- Joins a robot's elbow output to the smaller housing that carries the forearm.
- Datum: the fixed elbow housing's front face, Ø118, z away from it. The adapter turns past this face.
- Elbow output ring: Ø114.96, mounting face at z = 9, twelve M4 threads on a 108 circle (2.8 Nm), a Ø3 dowel on a 106 circle.
- Forearm housing: cast aluminium, face Ø75 at z = 24, Ø60 bore 4 deep, twelve M3 threads on a 68 circle (1.2 Nm), a Ø2 dowel standing 2 proud on the same circle. Both dowels stand at one angle about z, midway between two screws. Its face has room for further holes 6 deep.
- The forearm housing is fitted to the adapter first; the pair then goes on the elbow, with access from the forearm side only.
- Wires need a clear Ø40.
- Peak torque 204 Nm about z.
- The joint's zero position must be readable outside, against three ticks at the fixed housing's front edge on each of two opposite sides. At zero, the middle tick of one side stands 75° clockwise from the dowels, seen from the forearm side.
- Splashed and wiped. 300 a year.

The two faces lie 15 apart, so one disc turned from hollow 6061 bar can hold both screw circles. Twelve M4 go in from the forearm side, their heads sunk 5. They clamp about 42 kN, and at friction 0.1 hold 227 Nm.

The inner circle falls short: twelve M3 at 1.2 Nm clamp 24 kN and hold 24,000 x 0.1 x 0.034 = 82 Nm. Six Ø3 x 20 pins between them carry the full 204 Nm, at 1 kN each. All six bear only if their holes line up, so they are reamed through adapter and housing together. The holes run through to the rear for the reamer, and the elbow ring then shuts the pins in. The Ø2 dowel enters a loose Ø2.2 hole, since it only lines up the pilot holes.

A Ø59.96 spigot centres the housing. A skirt, Ø118 outside, covers the elbow ring and stops 0.5 short of the fixed housing. Engraved ticks on it show the zero. The bore is 54.

CAD program (CadQuery, mm):

```python
"""Elbow adapter. z = 0 is the fixed elbow housing's front face, but z points into that housing, so the brief's heights are negative here.

J3 is the elbow joint, J4 the joint in the forearm housing.
"""

from math import cos, radians, sin, tan
import cadquery as cq

EDGE = 0.5  # lead-in chamfer
FINE_EDGE = 0.3
PILOT_PLAY = 0.04  # on diameter, off the spigot
RUNNING_GAP = 0.5  # between a housing and its output
DRILL_POINT = 140
CLEAR = {3: 3.4, 4: 4.5}
COUNTERBORE = {3: 6, 4: 7.5}

LARGE_RADIUS, LARGE_BOLT_CIRCLE, LARGE_DOWEL = 59, 106, 3
SMALL_RADIUS, SMALL_BOLT_CIRCLE = 38, 68
SMALL_PILOT, SMALL_PILOT_DEPTH = 60, 3
BRANCH_BOLTS = 12
DOWEL_ANGLE = 15
DOWEL_LENGTH = 6
DOWEL_PROUD = 2
MARKS = (-3, 0, 3)  # the ticks by which a joint's zero is read
MARK_WIDTH, MARK_LENGTH, MARK_DEPTH = 0.8, 7, 0.3
ELBOW_RING = 9
ELBOW_RING_D = 115
ELBOW_CIRCLE = 108
ELBOW_ADAPTER = 24
ADAPTER_BORE = 54
ADAPTER_COUNTERBORE = 5
DRIVE_PIN_D = 3
DRIVE_PIN_ANGLES = (45, 105, 165)  # to each side
CLOCKING_HOLE = 2.2  # in the adapter, loose on the dowel that lines up the pilot holes


def polar(radius, angle):
    return radius * cos(radians(angle)), radius * sin(radians(angle))


def drilled(d, depth):
    """A blind hole down from the origin, with its drill point."""
    point = d / 2 / tan(radians(DRILL_POINT / 2))
    return (
        cq.Workplane("XZ")
        .polyline([(0, 0), (d / 2, 0), (d / 2, -depth), (0, -depth - point)])
        .close()
        .revolve(360, (0, 0, 0), (0, 1, 0))
    )


def elbow_adapter():
    """Covers the J3 output ring and carries the J4 housing."""
    face, end = 1 - ELBOW_ADAPTER, -ELBOW_ADAPTER - SMALL_PILOT_DEPTH
    spigot, bore, ring = (SMALL_PILOT - PILOT_PLAY) / 2, ADAPTER_BORE / 2, ELBOW_RING_D / 2
    boss, outside = SMALL_RADIUS, LARGE_RADIUS
    outline = [
        (bore, end + EDGE), (bore + EDGE, end),
        (spigot - EDGE, end), (spigot, end + EDGE),
        (spigot, -ELBOW_ADAPTER), (boss, -ELBOW_ADAPTER), (boss, face),
        (outside - EDGE, face), (outside, face + EDGE),
        (outside, -RUNNING_GAP - FINE_EDGE), (outside - FINE_EDGE, -RUNNING_GAP),
        (ring + EDGE, -RUNNING_GAP), (ring, -RUNNING_GAP - EDGE),
        (ring, -ELBOW_RING),
        (bore + EDGE, -ELBOW_RING), (bore, -ELBOW_RING - EDGE),
    ]
    body = cq.Workplane("XZ").polyline(outline).close().revolve(360, (0, 0, 0), (0, 1, 0))

    front = cq.Workplane("YX", origin=(0, 0, face))
    rear = cq.Workplane("XY", origin=(0, 0, -ELBOW_RING))

    # elbow screws
    body = (
        body.copyWorkplane(front)
        .polarArray(ELBOW_CIRCLE / 2, 0, 360, BRANCH_BOLTS)
        .cboreHole(CLEAR[4], COUNTERBORE[4], ADAPTER_COUNTERBORE)
    )

    # J4 screws
    body = (
        body.copyWorkplane(rear)
        .polarArray(SMALL_BOLT_CIRCLE / 2, 0, 360, BRANCH_BOLTS)
        .cboreHole(CLEAR[3], COUNTERBORE[3], ADAPTER_COUNTERBORE)
    )

    # dowel hole, drilled and reamed
    x, y = polar(LARGE_BOLT_CIRCLE / 2, DOWEL_ANGLE)
    depth = DOWEL_LENGTH - DOWEL_PROUD
    dowel_hole = drilled(LARGE_DOWEL - 0.2, depth + 0.6).union(
        cq.Workplane("XY").circle(LARGE_DOWEL / 2).extrude(-depth)
    )
    body = body.cut(dowel_hole.translate((x, y, -ELBOW_RING)))

    # clocking hole
    x, y = polar(SMALL_BOLT_CIRCLE / 2, DOWEL_ANGLE)
    clocking_hole = drilled(CLOCKING_HOLE, DOWEL_PROUD + 0.2).rotate((0, 0, 0), (1, 0, 0), 180)
    body = body.cut(clocking_hole.translate((x, y, -ELBOW_ADAPTER)))

    # Six pins take J3's peak torque into the J4 housing without the screws' friction, at 1 kN each.
    # Their holes are reamed through both pieces at once.
    # open to the rear for drill and reamer; the J3 output ring shuts the pins in
    spots = [polar(SMALL_BOLT_CIRCLE / 2, side * angle) for side in (1, -1) for angle in DRIVE_PIN_ANGLES]
    return (
        body.copyWorkplane(rear)
        .pushPoints(spots)
        .cskHole(DRIVE_PIN_D, DRIVE_PIN_D + 2 * FINE_EDGE, 90)
    )


def ring_marks():
    """Ticks on both sides of the rim."""
    middle = -(RUNNING_GAP + MARK_LENGTH) / 2
    ticks = (
        cq.Workplane("XZ", origin=(0, -LARGE_RADIUS, 0))
        .pushPoints([(across, middle) for across in MARKS])
        .slot2D(MARK_LENGTH - RUNNING_GAP + MARK_WIDTH, MARK_WIDTH, 90)
        .extrude(-MARK_DEPTH)
    )
    return ticks.union(ticks.mirror("XZ", (0, 0, 0)))


result = elbow_adapter().cut(ring_marks())
```
